- Turns a lead screw's rotation into the stroke of a capacitor's plunger, and stops it at one end.
- Datum: a fixed step in the guide, a ring from 8 to 10 mm diameter, on which the nut lands. "Out" is towards the drive.
- In: the plunger's rod, threaded M6 x 0.5 inside for 10 mm, its mouth 1 mm in from the datum. The nut is screwed 0.5 mm either way to calibrate, from the outer end, then locked.
- Steel screw M4 x 0.5: its tip lies 7 mm in from the datum.
- After 11 mm of travel outwards the screw's thread ends 2.0 mm out from the nut's landing face, and a wall stands at 2.7 mm.
- Pull 15 to 60 N, 450 N at the stops; greased.
- 3,000 a year.

The nut rubs on a steel screw for life, so it is phosphor bronze, turned from bar and threaded inside and out.

A flange 9.6 mm across lands on the step and runs free in the 10 mm bore. It is 1.5 mm thick, so it stays clear of the wall at 2.7 mm at any setting. Its mouth is countersunk 0.5 mm, which ends the M4 thread 1.0 mm out. That leaves 1 mm to the screw's run-out, and 0.5 mm at the worst calibration.

The body reaches 9 mm in, past the screw's tip, so about 8 mm of thread carries the load. Under the flange a relief of 5.3 mm diameter lets the M6 thread finish cleanly. This is the weakest section: 450 N on 9.5 mm² is 47 MPa. A slot 1.5 mm wide and 0.6 mm deep across the outer face takes the setting tool.

CAD program (OpenSCAD, mm):

```openscad
// Drive nut.

$fn = 96;

EDGE = 0.3;
SCREW_D = 4;
// M6 x 0.5
DRIVE_D = 6;
DRIVE_L = 9;
DRIVE_FLANGE_D = 9.6;
DRIVE_FLANGE_T = 1.5;
SLOT_W = 1.5;
SLOT_H = 0.6;
RELIEF_D = 5.3;
RELIEF_W = 1.3;
DRIVE_SINK = 0.5;  // the countersunk mouth clears the screw's run-out at any setting
eps = 0.01;

// Half section of the nut: radius along x, height along y.
module nut_profile() {
    polygon([
        [SCREW_D / 2, -DRIVE_L],
        [DRIVE_D / 2 - EDGE, -DRIVE_L],
        [DRIVE_D / 2, -DRIVE_L + EDGE],
        [DRIVE_D / 2, -RELIEF_W],
        [RELIEF_D / 2, -RELIEF_W],
        [RELIEF_D / 2, 0],
        [DRIVE_FLANGE_D / 2, 0],
        [DRIVE_FLANGE_D / 2, DRIVE_FLANGE_T],
        [SCREW_D / 2 + DRIVE_SINK, DRIVE_FLANGE_T],
        [SCREW_D / 2, DRIVE_FLANGE_T - DRIVE_SINK]
    ]);
}

module nut() {
    difference() {
        rotate_extrude() nut_profile();
        // screwdriver slot across the flange
        translate([-(DRIVE_FLANGE_D + 1) / 2, -SLOT_W / 2, DRIVE_FLANGE_T - SLOT_H])
            cube([DRIVE_FLANGE_D + 1, SLOT_W, SLOT_H + eps]);
    }
}

nut();
```
